Inside the sealed housing of a pool robot, the lithium battery gets a case of its own, in which it is potted. The case keeps the pack from shaking and slows a fire in a cell.
- Pack: 37.5 × 113.5 × 68 mm, upright edges rounded to 9.5 mm, 610 g, lead at the top.
- It goes in from above. Resin is then poured round and over it, and a lid is welded on.
- Between the motors in front and behind, 45 mm is free. From the housing's floor to its cover there is 76 mm, which must also take the lid, 1.5 mm, and a foam pad of about 2 mm.
- At the floor, ribs 10 mm high form a cradle of 41.8 × 117.8 mm.
- The robot may be set down hard, at five times its weight. Air up to 40 °C.
- 20,000 a year.

Width is short: 45 mm between the motors for a 37.5 mm pack. A wall of 1.6 mm leaves room for resin and still fills well in the mould. The case is 41.6 × 117.6 mm at the foot, so it drops into the cradle, and about 43 × 119 mm at the top, which leaves 1 mm to each motor.

That taper, 0.55° a side, is the draft of a deep core, and it also helps the pouring. The gap round the pack grows from 0.45 mm at the floor to over 1 mm at the mouth, where the resin enters. The height of 72.5 mm leaves 2.9 mm over the pack for a cover of resin and the lid's lip.

I mould it in flame-retardant ABS, which welds well to a lid of the same material. The rounded corners follow the pack, so little resin is wasted.

CAD program (CadQuery, mm):

```python
"""Battery case."""

import math
import cadquery as cq

PACK = (37.5, 113.5, 68)
CASE_H = 72.5
CASE_WALL = 1.6


def slope(angle):
    return math.tan(math.radians(angle))


def case_size(wall=0.0):
    return PACK[0] / 2 + 0.45 + wall, PACK[1] / 2 + 0.45 + wall


def case_room(wall, z0, z1):
    """A rounded block from z0 to z1, widest at the top and narrowing downwards."""
    x, y = (v + z1 * slope(0.55) for v in case_size(wall))
    profile = cq.Sketch().rect(2 * x, 2 * y).vertices().fillet(8 + wall).reset()
    top = cq.Plane(origin=(0, 0, z1), xDir=(1, 0, 0), normal=(0, 0, -1))
    return cq.Workplane(top).placeSketch(profile).extrude(z1 - z0, taper=0.55)


case = case_room(CASE_WALL, 0, CASE_H).cut(case_room(0, CASE_WALL, CASE_H))

result = case
```
